A scooter wheel has its motor inside: the stator stands still on the axle, and this shell turns round it with the magnets and the tyre. Measure z outward from the tyre's mid-plane, in mm.
- Solid rubber tyre: bore 122, 41.2 wide at its foot. It must not creep round or come off outward.
- Magnet ring: Ø114.09 and knurled, z −15 to 17, pressed in from the inner side
- Ball bearing: 35 outside, 11 wide, z 12 to 23
- Motor cover: closes the inner side at z −20 with six M4 screws on radius 60.5, the first at 57°
- Trim disc: Ø113, glued on at z 27; a moulding vestige stands in the middle of its back
- Stator windings reach z 19.6
- Loads: 570 N from the road, 20 N·m from the motor
- Wet roads; 20,000 a year

The shell needs a thin closed end, a rim and three true fits. A380 die casting gives the form; the ring's bore, the bearing seat and the cover's face are turned.

The tyre seat is 126 mm across, so the 122 mm bore is stretched on by 3 %. A flange of 140 mm holds it on the outer side; the inner side stays open so that the tyre can be pushed on. The cover's screws need more metal than the 5 to 6 mm rim wall has, so each gets a 7.4 mm lug. The lugs stand a little proud of the seat, sink into the rubber and key the tyre against creep.

The end wall is 3 mm thick, with six ribs inside. Their tips lie at z 21.2, which leaves 1.6 mm to the windings. The bearing's seat is bored to 34.98 mm, a light press. Aluminium grows more than steel, and the 0.02 mm is gone when the hub is some 60 K warmer, so the bearing goes in with retaining compound. A dimple 0.8 mm deep in the outer face gives the disc's vestige room, so the disc lies flat.

The part in build123d (millimetres):

```python
"""Hub. Die-cast rotor shell with the outer rim flange; stock gives it as cast."""

import math
from build123d import *

BEAD_R, BEAD_Z, RIM_R, RIM_Z = 63, 20, 70, 22
DISC_R = 56.5
DISC_SEAT = 27
HUB_FACE = 29
GATE_ROOM = 5
GATE_DIMPLE = 0.8
COVER_SCREW_R = 60.5
COVER_SCREWS = 6
COVER_TURN = 57
STACK = (-14, 16)
RING_D = 114
OUTER_BEARING = (15, 35, 11, 21.4)
OUTER_SEAT = 12
BEARING_PRESS = 0.02
CUT = Mode.SUBTRACT


def tan(degrees):
    return math.tan(math.radians(degrees))


def polar(r, degrees):
    return r * math.cos(math.radians(degrees)), r * math.sin(math.radians(degrees))


def outline(points, plane=Plane.XY):
    """A sketch through corners (u, v); (u, v, r) is rounded, and (u, v, "arc") lies on an arc between its neighbours."""
    arcs, ends = [], []
    for before, p, after in zip(points[-1:] + points[:-1], points, points[1:] + points[:1]):
        corner = Vector(p[:2])
        if len(p) == 2 or not p[2]:
            ends.append((corner, corner))
            continue
        if p[2] == "arc":
            ends.append((Vector(before[:2]), Vector(after[:2])))
            arcs.append(Edge.make_three_point_arc(ends[-1][0], corner, ends[-1][1]))
            continue
        u, v = (Vector(before[:2]) - corner).normalized(), (Vector(after[:2]) - corner).normalized()
        half = math.radians(u.get_angle(v)) / 2
        ends.append((corner + u * (p[2] / math.tan(half)), corner + v * (p[2] / math.tan(half))))
        arcs.append(Edge.make_three_point_arc(ends[-1][0], corner + (u + v).normalized() * (p[2] / math.sin(half) - p[2]), ends[-1][1]))
    lines = [Edge.make_line(a[1], b[0]) for a, b in zip(ends, ends[1:] + ends[:1]) if (a[1] - b[0]).length > 1e-6]
    return plane * Face(Wire(arcs + lines))


def level(z):
    return Plane.XY.offset(z)


def oblong(x0, x1, y0, y1, r=0, plane=Plane.XY):
    return outline([(x0, y0, r), (x1, y0, r), (x1, y1, r), (x0, y1, r)], plane)


def spun(points, at=(0, 0, 0)):
    """The solid of an (r, z) profile."""
    return Pos(*at) * Rot(0, 0, 160) * Solid.revolve(outline(points, Plane.XZ), 360, Axis.Z)


def rod(start, end, d, draft=0):
    """A round pin or hole, d across at its end and wider toward its start by the draft."""
    way = Vector(end) - Vector(start)
    plane = Plane(start, z_dir=way)
    return Solid.make_cone(d / 2 + way.length * tan(draft), d / 2, way.length, plane) if draft else Solid.make_cylinder(d / 2, way.length, plane)


def pegs(places, root, tip, d, draft=0):
    """Upright bosses or holes."""
    return [rod((x, y, root), (x, y, tip), d, draft) for x, y in places]


def block(x0, x1, y0, y1, root, tip, r=0, draft=0):
    """An upright pad, rib or pocket that has these sizes at its root and narrows toward its tip."""
    face = oblong(min(x0, x1), max(x0, x1), min(y0, y1), max(y0, y1), r, level(root))
    face = face if face.normal_at().Z * (tip - root) > 0 else -face
    return Solid.extrude_taper(face, (0, 0, tip - root), draft) if draft else Solid.extrude(face, (0, 0, tip - root))


def around(shape, count, start=0):
    return [Rot(0, 0, start + 360 * k / count) * shape for k in range(count)]


def ring_of(r, count, start=0, x=0):
    return [(x + u, v) for u, v in (polar(r, start + 360 * k / count) for k in range(count))]


COVER_HOLES = ring_of(COVER_SCREW_R, COVER_SCREWS, COVER_TURN)


def seat_radius(bearing):
    return (bearing[1] - BEARING_PRESS) / 2


stock = 0

seat, depth = seat_radius(OUTER_BEARING) - stock, OUTER_SEAT + OUTER_BEARING[2] - stock
ring, end, lean = RING_D / 2 - stock, -BEAD_Z - stock, stock and 0.4
with BuildPart() as hub:
    revolve(outline([
        (0, DISC_SEAT - GATE_DIMPLE), (GATE_ROOM / 2, DISC_SEAT - GATE_DIMPLE), (GATE_ROOM / 2 + GATE_DIMPLE, DISC_SEAT), (DISC_R + 0.2, DISC_SEAT), (DISC_R + 0.4, HUB_FACE + stock), (DISC_R + 1, HUB_FACE + stock), (RIM_R - 0.1, RIM_Z + stock), (RIM_R, BEAD_Z),
        (BEAD_R, BEAD_Z, 0), (BEAD_R - 0.7, end), *([(ring, end)] if stock else [(ring + 0.5, end), (ring, end + 0.5)]), (ring - lean, STACK[1] + 1 - stock), (56.1, STACK[1] + 1 - stock), (55.95, 24, 1),
        (22.3, 24, 1.5), (21.7, OUTER_SEAT - stock), *([(seat, OUTER_SEAT - stock)] if stock else [(seat + 0.5, OUTER_SEAT), (seat, OUTER_SEAT + 0.5)]), (seat - lean, depth), (14.5, depth), (14.3, 24.2), (0, 24.2)], Plane.XZ), Axis.Z)
    add(around(block(20, 56.5, -1.5, 1.5, 24.5, 21.2, draft=4), COVER_SCREWS, COVER_TURN + 30))  # ribs
    add([lug - spun([(0, -30), (RING_D / 2 + 1, -30), (RING_D / 2 + 1, 30), (0, 30)]) for lug in pegs(COVER_HOLES, BEAD_Z + 0.5, end, 7.4, 0.6)])
    if not stock:
        add(pegs(COVER_HOLES, -BEAD_Z, -BEAD_Z + 12, 4) + pegs(COVER_HOLES, -BEAD_Z, -BEAD_Z + 14, 3.3), mode=CUT)  # M4

result = hub.part
```
